A servo tilts a camera head through a toothed belt, and this is the driving pulley. Axial positions are in mm from the servo's face.
- Belt: GT2, 2 mm pitch, 136 long, 10 wide, running from 2.5 to 12.5. The driven pulley has 36 teeth, and the axes are 35 apart.
- Torque comes from a metal hub on the servo's spline: a hexagon 10 across flats, from 1 to 5.
- A metal sleeve, 5.97 in diameter, runs from 5 outward to a collar at 12.7 and takes the screw's clamping.
- A strut 9 wide has its flat face at 13.4. The servo's body keeps the belt from wandering inboard.
- Up to 1.57 N m at stall, in both directions, without backlash.
- 300 a year; hub and sleeve may be bonded in.

The tooth count follows from the belt: 136 less twice 35 leaves 66 mm round the pulleys, or 66 teeth over both. With 36 on the driven one, this pulley has 30.

At stall the belt pulls 1.57 / 0.00955 = 164 N, spread over about 14 teeth. PA12 bears that, and powder printing makes teeth and hub seat in one piece without a tool.

The pulley is 11.5 mm long, from 1 mm off the servo to the belt's outer edge. It has no flanges: the servo stops the belt inboard, and the pulley only turns 66° back and forth. Nothing stops the belt outboard, since the strut is narrower than the loop, so its running is to be tested.

Its inner end has a hexagonal pocket, 10.3 mm across flats and 4 mm deep, so that torque goes through flats and not through a glued round joint. Epoxy fills the 0.3 mm of play and removes the backlash. Between the pocket's corners and the tooth roots, 2.5 mm of nylon remain. A 6.27 mm bore takes the sleeve.

The part in CadQuery (millimetres):

```python
"""Servo pulley."""

from math import cos, pi
import cadquery as cq

PRINT_PLAY = 0.3
SERVO_FACE = -22
SPLINE_L = 5
SPLINE_DEPTH = 4
BELT_PITCH = 2
PITCH_LINE = 0.254
TOOTH_H = 0.75
TOOTH_R = 0.555
SMALL_TEETH = 30
PULLEY_FACE = -34.5
SHANK_D = 5.97
DRIVE_HEX = 10


def pulley_r(teeth):
    return teeth * BELT_PITCH / pi / 2 - PITCH_LINE


def toothed(teeth, length):
    groove_w = 2 * TOOTH_R + 0.1
    return (
        cq.Workplane("XY")
        .circle(pulley_r(teeth))
        .extrude(length)
        .polarArray(pulley_r(teeth) - TOOTH_H + TOOTH_R + 0.5, 0, 360, teeth)
        .slot2D(1 + groove_w, groove_w)
        .cutThruAll()
    )


def make_servo_pulley():
    """Z runs inboard from the outer face."""
    length = SERVO_FACE - PULLEY_FACE - SPLINE_L + SPLINE_DEPTH
    drive = (
        cq.Workplane("XY", origin=(0, 0, length))
        .polygon(6, (DRIVE_HEX + PRINT_PLAY) / cos(pi / 6))
        .extrude(-SPLINE_DEPTH)
    )
    return (
        toothed(SMALL_TEETH, length)
        .cut(drive)
        .faces(">Z")
        .workplane(centerOption="ProjectedOrigin", origin=(0, 0, 0))
        .hole(SHANK_D + PRINT_PLAY)
    )


result = make_servo_pulley()
```
